A thin circle of blue light should show on the outside of each of a desktop robot's two hips. The light comes from LEDs on a ring-shaped board, 25.8 mm outside and 16 mm inside, whose face lies 5 mm below the outer surface of the thigh's cover. The cover is 1.8 mm thick there and has a 22.6 mm hole on the same axis. Within the circle sits a removable cap, 19.8 mm across and 1.8 mm thick, with a 17.4 mm skirt reaching 2 mm below it; the cap needs something to rest on and to centre it. Nothing may fall out when the leg is knocked. At 5,000 robots a year that makes 10,000.

One piece can guide the light and hold the cap. I mould it in blue-tinted PC, which passes light and takes knocks, in a polished two-plate mould parted at the top of the flange.

The visible part is a wall 1.1 mm wide and 22.4 mm across that fills the cover's 1.8 mm thickness and ends flush. Both of its sides taper by 0.03 mm, so it leaves the mould.

Below the cover it widens into a flange 1.2 mm thick, from 17.6 to 25 mm across. The flange does three jobs. It lies over the LEDs, 2 mm above their board, and gathers their light. It is too wide for the 22.6 mm hole, so the ring can't come out, and it gives the glue a face under the cover. Its inner part carries the cap, whose 17.4 mm skirt is centred in the 17.6 mm bore. The skirt is loose there and doesn't keep the cap in; a ring of thin double-sided tape between the cap and the flange does, and the cap is prised off it.

CAD program (FreeCAD, mm):

```python
"""Thigh ring. Z is the hip's axis and points outward from the robot's mid-plane, z = 0; the cover's outer surface is at z = THIGH_FACE."""

import FreeCAD as App
import Part
from FreeCAD import Vector

THIN = 1.8
THIGH_FACE = 66.3
THIGH_RING_D, THIGH_RING_W, THIGH_RING_LIP = 22.4, 1.1, 17.6


def turned(profile):
    """Revolves a profile of (radius, level) about Z."""
    points = [Vector(radius, 0, level) for radius, level in profile]
    section = Part.Face(Part.makePolygon(points + points[:1]))
    return section.revolve(Vector(0, 0, 0), Vector(0, 0, 1), 360)


r, lip, ceiling = THIGH_RING_D / 2, THIGH_RING_LIP / 2, THIGH_FACE - THIN
ring = turned([(lip, ceiling - 1.2), (r + 1.3, ceiling - 1.2), (r + 1.3, ceiling), (r, ceiling), (r - 0.03, THIGH_FACE), (r - THIGH_RING_W + 0.03, THIGH_FACE), (r - THIGH_RING_W, ceiling), (lip, ceiling)])

result = ring
Part.show(result)
```
